A gripper's finger stays parallel because two equal bars carry it. One is driven; this is the other, which only guides.

- Pins: 4 mm steel at both ends, 75 mm apart, both fixed in their neighbours, so the bar turns on them.
- At the body the pin crosses a slot 22.2 mm wide, and the bar must stay in its middle.
- At the finger the bar enters a slot 8.1 mm wide.
- The driven bar, 10 mm high there, runs parallel. With the jaws closed the two centre lines are only 11.7 mm apart.
- Load: 267 N at the tip of a closed finger, 96 mm beyond the driven bar's pin, pulls this bar with 267 × 96 / 11.7 = 2.2 kN.
- Swing: about 50°. Wet and dirty.
- Two per robot, 120 a year.

The bar is pulled, hardly bent, so it can be slim. The driven bar takes 5 of the 11.7 mm between the centre lines. With 8 mm of height this one takes 4 and leaves 2.7 mm free.

It is also 8 mm thick, to fit the finger's slot. Beside a pin hole 8 × 4 mm of metal remain, and 2.2 kN pulls there with 69 MPa; the pin presses on its hole just as hard. 7075-T6 bears both with room to spare and keeps the hand light.

At the body's end the slot is much wider than the bar. A round boss, 8 mm across and 22 mm long, fills it with 0.1 mm of play a side. It centres the bar without loose spacers, and gives the pin a long bearing.

Both holes are 4.04 mm, to run on the pins. The part is milled from flat bar.

The model, in CadQuery:

```python
"""Guide link."""

import cadquery as cq

JAW_LINK_L = 75
JAW_SLOT = 11.1

link = (
    cq.Workplane("XY")
    .center(JAW_LINK_L / 2, 0)
    .slot2D(JAW_LINK_L + 8, 8)
    .extrude(4, both=True)
)
boss = cq.Workplane("XY").circle(8 / 2).extrude(JAW_SLOT - 0.1, both=True)
holes = (
    cq.Workplane("XY")
    .pushPoints([(0, 0), (JAW_LINK_L, 0)])
    .circle(4.04 / 2)
    .extrude(JAW_SLOT, both=True)
)

result = link.union(boss).cut(holes)
```
